- One push rod of a tilting platform must rock in two directions at its foot. This piece joins the two hinges there.
- Datum: the crossing point of the hinge axes, x and y, both level.
- On x: ball bearings in a fixed clevis, inner faces 61 mm apart. On y: ball bearings in the rod's yoke, inner faces 26 mm apart. The piece slides in between each pair from the side.
- All four bearings are 8 x 16 x 5 mm, with inner rings about 10.5 mm across at the side.
- Each is held by a pin with a pilot 8 mm across and 4 long, then an M5 nose 6 long.
- The clevis floor is 12.5 mm below the axes.
- Load: 1200 N up or down in a jam; rocking below 3 degrees.
- Indoors; five a year.

The load enters at the short axis and leaves at the long one, so the piece is a short beam. It is 42CrMo4, milled on all six sides, with every pin seat probed in from the same faces so that each pair lies in line.

The body is 59 x 24 x 14 mm. In a jam each outer bearing carries 600 N, 33 mm from the middle. That is 19.8 N m, and on the section weakened by the cross bores, about 720 mm³, it gives 28 MPa.

Bosses 10.5 mm across stand 0.9 mm proud at each seat, so that only the inner ring is faced and the body stays clear of the outer one. They leave 0.1 mm at each end for sliding in.

On the short axis the M5 thread runs right through, as two blind holes would meet in the middle. On the long axis the threads are blind.

The part in CadQuery (millimetres):

```python
"""Lower cross."""

import cadquery as cq

METRIC = {2: (0.4, 2.4, 4.4, 3.8, 1.5), 2.5: (0.45, 2.9, 5, 4.5, 2), 3: (0.5, 3.4, 6, 5.5, 2.5), 4: (0.7, 4.5, 7.5, 7, 3),
          5: (0.8, 5.5, 9.5, 8.5, 4), 6: (1, 6.6, 11, 10, 5), 8: (1.25, 9, 15, 13, 6), 10: (1.5, 11, 18, 16, 8)}
B688 = (8, 16, 5)
JAW_IN = 13
JAW_PLAY = 0.1
SPIDER_HALF, SPIDER_T, SPIDER_BOSS, BOSS_H = JAW_IN - JAW_PLAY, 14, 10.5, 0.9
PIN_PILOT = 4
PIN_THREAD = 5
PIN_NOSE = 6
CLEVIS_IN = 30.5
TRUNNION_HALF = CLEVIS_IN - JAW_PLAY


def tapped(body, side, m, depth=None):
    """A pilot bore and a thread at its major diameter; a blind one is drilled three pitches deeper."""
    body = body.faces(side).workplane(centerOption="CenterOfMass").cboreHole(m, B688[0], PIN_PILOT, depth)
    if depth:
        pitch = METRIC[m][0]
        body = body.faces(side).workplane(centerOption="CenterOfMass").hole(round(m - pitch, 2), depth + 3 * pitch)
    return body


def pin_seats(body, half, plane, sides):
    """Two bosses in line, each bored and tapped for a hinge pin; the threads of a short axis meet."""
    bosses = cq.Workplane(plane).cylinder(2 * half, SPIDER_BOSS / 2).edges("%CIRCLE").chamfer(0.3)
    body = body.union(bosses)
    depth = PIN_PILOT + PIN_NOSE + 1.5 if half > SPIDER_HALF else None
    for side in sides:
        body = tapped(body, side, PIN_THREAD, depth)
        body = body.faces(side).edges(cq.selectors.RadiusNthSelector(0)).chamfer(0.3)
    return body


cross = (
    cq.Workplane("XY")
    .box(2 * (TRUNNION_HALF - BOSS_H), 2 * (SPIDER_HALF - BOSS_H), SPIDER_T)
    .edges("|Z")
    .fillet(4)
)
cross = pin_seats(cross, TRUNNION_HALF, "YZ", (">X", "<X"))
cross = pin_seats(cross, SPIDER_HALF, "XZ", (">Y", "<Y"))

result = cross
```
